- Carries a bevel pinion's shaft inside a robot's wrist, and lets the fitter set two gear meshes after assembly.
- Datum: the holder's front end; distances run backward.
- Wrist bore: 34 mm, centred 0.15 mm beside the pinion's nominal axis, square to the line between the spur gears; 1 mm free in front, open at 100 mm.
- Front bearing: 15 × 28 × 18 mm, from 0 to 18 mm. Rear bearing: 15 × 28 × 7 mm, from 93 to 100 mm.
- Setting: change the spur gears' backlash by about 0.1 mm either way, and move the bevel pinion lengthwise.
- Access only from the side: a 10 mm port at 66 mm, and an M6 set screw at 46 mm.
- Front bearing load: 2.3 kN at peak torque.
- Stiff grease around it.
- Needed: 800 a year.

Turning an eccentric sleeve moves the pinion's axis without any extra parts. Its outside is ground 0.15 mm off the bearing seats. From mid-range, a quarter turn changes the centre distance by 0.15 mm, and so the backlash by 2 × tan 20° × 0.15 = 0.11 mm. Sliding the sleeve sets the bevel mesh.

A ring of 18 holes, 3 mm wide, lies under the port. A pin in one of them levers the sleeve round or along. The holes stop 1.8 mm short of the bore. A dot on the rear end marks the thick side.

The sleeve is C45, turned concentric. Both bearing seats are ground in one holding, so they stay in line, and the outside is then ground on an offset mandrel. The outside is 33.97 mm, a sliding fit. At the bearing seats the thinnest wall is 2.8 mm, and the wrist's bore supports it. Between them a 25 mm bore leaves a shoulder for each bearing.

The part in CadQuery (millimetres):

```python
"""Pinion holder. A sleeve whose outside is ground off centre, toward x; a dot on its end marks the thick side.
z runs forward along the bearings' axis: the rear end lies at z = -164, and the front end, the brief's datum, at z = -64."""

import cadquery as cq

SNUG = 0.01
SLIP = 0.03
ECCENTRIC, ECCENTRIC_STOCK = 0.15, 0.25  # throw of the holders that set the wrist's spur meshes, drawn in mid-range
HOLDER_SEAT = 34
HOLDER_START, HOLDER_END = -164, -64
HOLDER_OUTSIDE = HOLDER_SEAT - SLIP
HOLDER_BEARING = 28 - SNUG
HOLDER_BORE = 25
HOLDER_SHOULDERS = (-157, -82)
HOLDER_EDGE = 0.7
HOLDER_SHOULDER_EDGE = 0.4 * (HOLDER_BEARING - HOLDER_BORE) / 2
HOLDER_PORT_AT = -130
HOLDER_HOLES = 18
HOLDER_HOLE = (3, 2)
HOLDER_DOT = (1.5, 1)


def rod(diameter, start, end, x=0):
    return cq.Workplane("XY", origin=(x, 0, start)).circle(diameter / 2).extrude(end - start)


def drill(diameter, depth):
    """A blind hole that ends in the drill's point, down from the origin."""
    r = diameter / 2
    return (
        cq.Workplane("XZ")
        .polyline([(0, 1), (r, 1), (r, -depth), (0, -depth - 0.6 * r)])
        .close()
        .revolve(360, (0, 0), (0, 1))
    )


HOLDER_BLANK = HOLDER_OUTSIDE + 2 * ECCENTRIC_STOCK

# The turned blank, with every outer corner chamfered
sleeve = (
    rod(HOLDER_BLANK, HOLDER_START, HOLDER_END)
    .cut(rod(HOLDER_BORE, HOLDER_START, HOLDER_END))
    .cut(rod(HOLDER_BEARING, HOLDER_START, HOLDER_SHOULDERS[0]))
    .cut(rod(HOLDER_BEARING, HOLDER_SHOULDERS[1], HOLDER_END))
)
sleeve = sleeve.faces("<Z or >Z").edges().chamfer(HOLDER_EDGE)
sleeve = (
    sleeve.edges("%CIRCLE")
    .edges(cq.selectors.RadiusNthSelector(0))
    .chamfer(HOLDER_SHOULDER_EDGE)
)

# The outside, ground off centre
sleeve = sleeve.intersect(rod(HOLDER_OUTSIDE, HOLDER_START, HOLDER_END, ECCENTRIC))

# The dot on the thick side
dot = (
    drill(*HOLDER_DOT)
    .rotate((0, 0, 0), (1, 0, 0), 180)
    .translate(((HOLDER_OUTSIDE + HOLDER_BEARING) / 4 + ECCENTRIC, 0, HOLDER_START))
)
sleeve = sleeve.cut(dot)

# The ring of blind holes
hole = drill(*HOLDER_HOLE).rotate((0, 0, 0), (0, 1, 0), 90).val()
ring = (
    cq.Workplane("XY", origin=(0, 0, HOLDER_PORT_AT))
    .polarArray(HOLDER_BLANK / 2, 90, 360, HOLDER_HOLES)
    .eachpoint(lambda loc: hole.moved(loc))
)
sleeve = sleeve.cut(ring)

result = sleeve
```
